The connector box on the back of a robot's base is folded from 2 mm steel sheet and covers a cast neck. It needs a pressing face at its mouth that squeezes a foam gasket against the neck all round.

Take the neck's lower edge and its upright centre line as datum. The neck is 170 mm wide and 220 high. Its window is 146 wide, centred, and runs from 16 to 210 mm up, with 3 mm corners; leads pass through it and it must stay clear. The box's mouth is 170 wide inside and runs from 2 to 218 mm up. Its side walls lap outside the neck, so their edges miss the gasket. The gasket is squeezed from 5 to 3.4 mm.

The face never has to come out again. Outside there is polishing dust and spray. We need 400 a year.

The box alone can't seal: its side walls pass outside the neck, and its top and bottom give only a 2 mm edge. A flat ring inside the mouth supplies the missing face.

Its outside is 169.8 x 215.8 mm, which leaves 0.1 mm a side in the mouth, a gap small enough to weld. Folded walls can be a few tenths out, so they are clamped to its edges for welding. Nothing in the mouth stops it from going in too deep, so it needs a simple jig: a flat block between the side walls that holds its face flush with the box's top and bottom edges. The opening repeats the neck's window, 146 x 194. That leaves a face 11.9 mm wide at the sides, 13.9 at the bottom and 7.9 at the top.

I make it 4 mm thick, twice the box's sheet. A flat strip of that thickness is eight times as stiff as one of 2 mm, so it stays flatter against the foam between welds, and it gives the weld a solid edge. It is laser cut from mild steel S235, which welds readily to the box, and powder coated after welding. It needs no bends, holes or machining.

Welds at intervals don't seal. Between them the 0.1 mm gap at the side walls, where the gasket ends, would let spray round the gasket into the box. So the beads are dressed flush with the pressing face before coating, and afterwards the joint is filled all round with seam sealer, wiped flush.

CAD program (build123d, mm):

```python
"""Box frame. Welded into the mouth of the box; it presses the gasket all round.

Drawn flat: x runs across from the neck's centre line, y runs up from 8 mm below the neck's lower edge, and the pressing face lies on z = 0.
"""

from build123d import *

ORIGIN = ((0, 0),)
SHEET = 2
NECK_W = 170
NECK_WALL = 12
NECK_WINDOW = (24, 218)
BOX_Z = (8, 228)
BOX_FRAME_T = 4
BOX_FRAME_PLAY = 0.1
ADD, CUT = Mode.ADD, Mode.SUBTRACT


def square_to(axis, height=0):
    """The sketch plane square to an axis: its coordinates are (y, z) for "x", (x, z) for "y" and (x, y) for "z"."""
    return {"x": Plane.YZ.offset(height), "y": Plane.XZ.offset(-height), "z": Plane.XY.offset(height)}[axis]


def point(axis, height, spot=(0, 0)):
    return square_to(axis, height).from_local_coords(spot)


def slab(axis, sketch, start, end, mode=ADD, taper=0):
    """Extrudes a sketch along an axis; with taper it narrows toward the end."""
    way = point(axis, end) - point(axis, start)
    for face in sketch.faces():
        face = square_to(axis, start) * face
        face = face if face.normal_at().dot(way) > 0 else -face
        extrude(face, amount=way.length, taper=taper, mode=mode)


def rod(axis, d, start, end, at=ORIGIN, mode=ADD):
    """Cylinders along an axis."""
    way = point(axis, end) - point(axis, start)
    with Locations(*[Plane(point(axis, start, spot), z_dir=way) for spot in at]):
        Cylinder(d / 2, way.length, align=(Align.CENTER, Align.CENTER, Align.MIN), mode=mode)


def bore(axis, d, start, end, at=ORIGIN):
    rod(axis, d, start, end, at, CUT)


def outline(corners):
    """A polygon; a third number rounds that corner."""
    with BuildSketch() as sketch:
        area = sum(a[0] * b[1] - a[1] * b[0] for a, b in zip(corners, [*corners[1:], corners[0]]))
        Polygon(*[c[:2] for c in (corners if area > 0 else corners[::-1])], align=None)
        for x, y, r in (c for c in corners if len(c) == 3):
            fillet(sketch.vertices().sort_by_distance((x, y, 0))[0], r)
    return sketch.sketch


def oblong(xs, ys, r):
    return outline([(xs[0], ys[0], r), (xs[1], ys[0], r), (xs[1], ys[1], r), (xs[0], ys[1], r)])


def tap_drill(h):
    return round(h.d - h.pitch + 0.01, 1)


def drill_depth(h):
    return h.depth + (0 if h.through else 3 * h.pitch)


def holes(*sets):
    """Cuts sets of holes. A blind thread has three pitches of drilled hole under it."""
    for h in sets:
        bore(h.axis, h.d, h.face - h.way * 0.5, h.face + h.way * (h.depth + 0.5 * h.through), h.spots)
        if h.pitch and not h.through:
            bore(h.axis, tap_drill(h), h.face, h.face + h.way * drill_depth(h), h.spots)


def neck_window():
    return oblong((NECK_WALL - NECK_W / 2, NECK_W / 2 - NECK_WALL), NECK_WINDOW, 3)


def plate(sketch, thickness, *taps):
    with BuildPart() as part:
        slab("z", sketch, 0, thickness)
        holes(*taps)
    return part.part


half, inset = NECK_W / 2 - BOX_FRAME_PLAY, SHEET + BOX_FRAME_PLAY

result = plate(oblong((-half, half), (BOX_Z[0] + inset, BOX_Z[1] - inset), 1) - neck_window(), BOX_FRAME_T)
```
